- 68,000 identical links a year, 17 to a loop, form the tracks of a small robot.
- Datum: midway between a link's two hinge axes, which are 24.8 mm apart; z toward the wheel.
- Hinge: steel pin 1.5 mm in diameter and 32 mm long, with a 1.6 mm knurl at one end. It must stay in by itself, yet come out with a punch. Links fold 45° round a wheel.
- Wheel: axis at z = 29.94, radius 28.2 mm, 9 mm wide. Its 88 grooves are 0.65 mm deep, 1.25 mm wide at the top and 0.8 mm at the floor. The link takes its drive from these and must not wander off sideways.
- Pull: 19 N at stall.
- Runs on vinyl, mats and dry playgrounds, with grit; must grip.

The link must grip the floor and also hold a pin, so I use TPU at Shore 95 A, soft enough for the first and firm enough for the second. The mould parts through the pin axes, with a slide on each side for the holes.

The fork's 1.3 mm holes squeeze the pin; the tongue's 1.7 mm hole turns on it. Lead-ins of 0.3 mm start the pin. The tongue is the weakest section at 48 mm², so 19 N gives only 0.4 MPa.

Nine ribs at the wheel's tooth spacing carry the drive, with 0.4 mm of play or more. They drop from 0.5 mm high in the middle to 0.2 mm near the pins, where they swing in at a slant. Four tapered horns straddle the rim and release easily from the mould.

Outside, two cross bars with eight studs give grip, and two 4 mm holes let grit out.

The model, in CadQuery:

```python
"""Track link."""

from math import acos, atan2, cos, degrees, radians, sin, sqrt, tan
import cadquery as cq

MXL_PITCH, MXL_PITCH_LINE = 2.032, 0.254
TEETH = 88
LINK_TEETH = 11
PITCH, TRACK_W = 24.8, 31.5
KNUCKLE_R, SHOULDER = 2.6, 9.4
TONGUE_W, NOTCH_W = 13.8, 14.3
BAR_EDGE, BAR_H, TROUGH_EDGE, TROUGH_H, EDGE_R = 5.2, 3.7, 3.8, 1, 0.5
STUD_X, STUD_PITCH, STUD_R, STUD_H, STUDS = 7.3, 8.2, 2, 0.7, 4
LINK_HOLE_D, LINK_HOLE_PITCH = 4, 16
RIB_HEIGHTS = (0.2, 0.3, 0.4, 0.5, 0.5, 0.5, 0.4, 0.3, 0.2)
RIB_TIP, RIB_FLANK, RIB_W = 0.5, 19, 9.6
HORN_FOOT = (6.2, 7, 1.7, 6, 4.2)  # x, y, z of its middle, length, width
HORN_TIP = (5.2, 6.4, 8, 2.2, 1.8)
HORN_R = 0.7
PIN_GRIP, PIN_FREE, PIN_LEAD_IN = 1.3, 1.7, 0.3  # the fork grips the pin, the tongue turns on it
PIN_SET_IN = 0.05  # the tongue's hole, so that a taut track is only a little longer than its pitch
TOOTH_ANGLE = 360 / TEETH
WRAP = LINK_TEETH * TOOTH_ANGLE
WHEEL_R = MXL_PITCH / radians(TOOTH_ANGLE) - MXL_PITCH_LINE
PIN_R = PITCH / 2 / sin(radians(WRAP / 2))  # hinge pins round a wheel
CHORD_R = PIN_R * cos(radians(WRAP / 2))
STUD_Z = -(BAR_H - (BAR_H - KNUCKLE_R) * (STUD_X - BAR_EDGE) / (PITCH / 2 - BAR_EDGE) + STUD_H)
PIN_HOLES = [(-PITCH / 2, PIN_GRIP, TRACK_W), (PITCH / 2 - PIN_SET_IN, PIN_FREE, TONGUE_W)]  # x, diameter, width over its mouths


def polar(radius, angle, centre=(0, 0)):
    return cq.Vector(centre) + cq.Vector(radius * cos(radians(angle)), radius * sin(radians(angle)))


def bearing(a, b):
    """Direction from a to b, in degrees."""
    return degrees(atan2(b.y - a.y, b.x - a.x))


def link_body():
    """A link before its pin holes. x runs from the fork to the tongue, and z from the pins toward the wheel."""
    pin = cq.Vector(PITCH / 2, 0)
    bar, trough = cq.Vector(BAR_EDGE, -BAR_H), cq.Vector(TROUGH_EDGE, -TROUGH_H)
    heel = cq.Vector(SHOULDER, CHORD_R - sqrt(WHEEL_R**2 - SHOULDER**2))
    below = polar(KNUCKLE_R, bearing(pin, bar) + degrees(acos(KNUCKLE_R / (bar - pin).Length)), pin)
    above = polar(KNUCKLE_R, bearing(pin, heel) - degrees(acos(KNUCKLE_R / (heel - pin).Length)), pin)
    link = (
        cq.Workplane("XZ", origin=(0, TRACK_W / 2, 0))
        .moveTo(-trough.x, trough.y)
        .lineTo(trough.x, trough.y)
        .lineTo(bar.x, bar.y)
        .lineTo(below.x, below.y)
        .threePointArc((PITCH / 2 + KNUCKLE_R, 0), (above.x, above.y))
        .lineTo(heel.x, heel.y)
        .threePointArc((0, CHORD_R - WHEEL_R), (-heel.x, heel.y))
        .lineTo(-above.x, above.y)
        .threePointArc((-PITCH / 2 - KNUCKLE_R, 0), (-below.x, below.y))
        .lineTo(-bar.x, bar.y)
        .close()
        .extrude(TRACK_W)
        .edges(cq.selectors.BoxSelector((-BAR_EDGE - 1, -1, -BAR_H - 1), (BAR_EDGE + 1, 1, 0)))
        .fillet(EDGE_R)
    )
    # fork and tongue
    notch = cq.Workplane().box(PITCH / 2, NOTCH_W, PITCH).translate((-SHOULDER - PITCH / 4, 0, 0))
    cheeks = (
        cq.Workplane()
        .pushPoints([(SHOULDER + PITCH / 4, side * (TONGUE_W + TRACK_W / 2) / 2) for side in (-1, 1)])
        .box(PITCH / 2, TRACK_W / 2, PITCH)
    )
    link = link.cut(notch).cut(cheeks)
    # teeth
    ribs = cq.Workplane("XZ", origin=(0, RIB_W / 2, 0))
    for k, height in enumerate(RIB_HEIGHTS, -(len(RIB_HEIGHTS) // 2)):
        foot = RIB_TIP / 2 + 2 * height * tan(radians(RIB_FLANK))
        angle = k * TOOTH_ANGLE - 90
        corners = [(-height, RIB_TIP / 2), (-height, -RIB_TIP / 2), (height, -foot), (height, foot)]
        ribs = ribs.polyline(
            [polar(WHEEL_R + r, angle, (0, CHORD_R)) + polar(t, angle + 90) for r, t in corners]
        ).close()
    link = link.union(ribs.extrude(RIB_W))
    # guide horns
    for end in (-1, 1):
        for side in (-1, 1):
            sections = [
                cq.Workplane(origin=(end * x, side * y, z)).rect(length, width).val()
                for x, y, z, length, width in (HORN_FOOT, HORN_TIP)
            ]
            link = link.union(cq.Workplane(obj=cq.Solid.makeLoft(sections, True)))
    link = link.edges(">Z").fillet(HORN_R)
    # tread studs and dirt holes
    stud = cq.Workplane().sphere(STUD_R).rotate((0, 0, 0), (0, 1, 0), -90).val()
    studs = (
        cq.Workplane(origin=(0, 0, STUD_Z + STUD_R))
        .rarray(2 * STUD_X, STUD_PITCH, 2, STUDS)
        .eachpoint(lambda loc: stud.moved(loc), True)
    )
    holes = cq.Workplane().rarray(1, LINK_HOLE_PITCH, 1, 2).cylinder(PITCH, LINK_HOLE_D / 2)
    return link.union(studs).cut(holes)


link = link_body()
for x, d, width in PIN_HOLES:
    for side in (-1, 1):
        mouth = cq.Plane(origin=(x, side * width / 2, 0), xDir=(1, 0, 0), normal=(0, side, 0))
        link = (
            link.copyWorkplane(cq.Workplane(mouth))
            .pushPoints([(0, 0)])
            .cskHole(d, d + 2 * PIN_LEAD_IN, 90, depth=width / 2)
        )

result = link
```
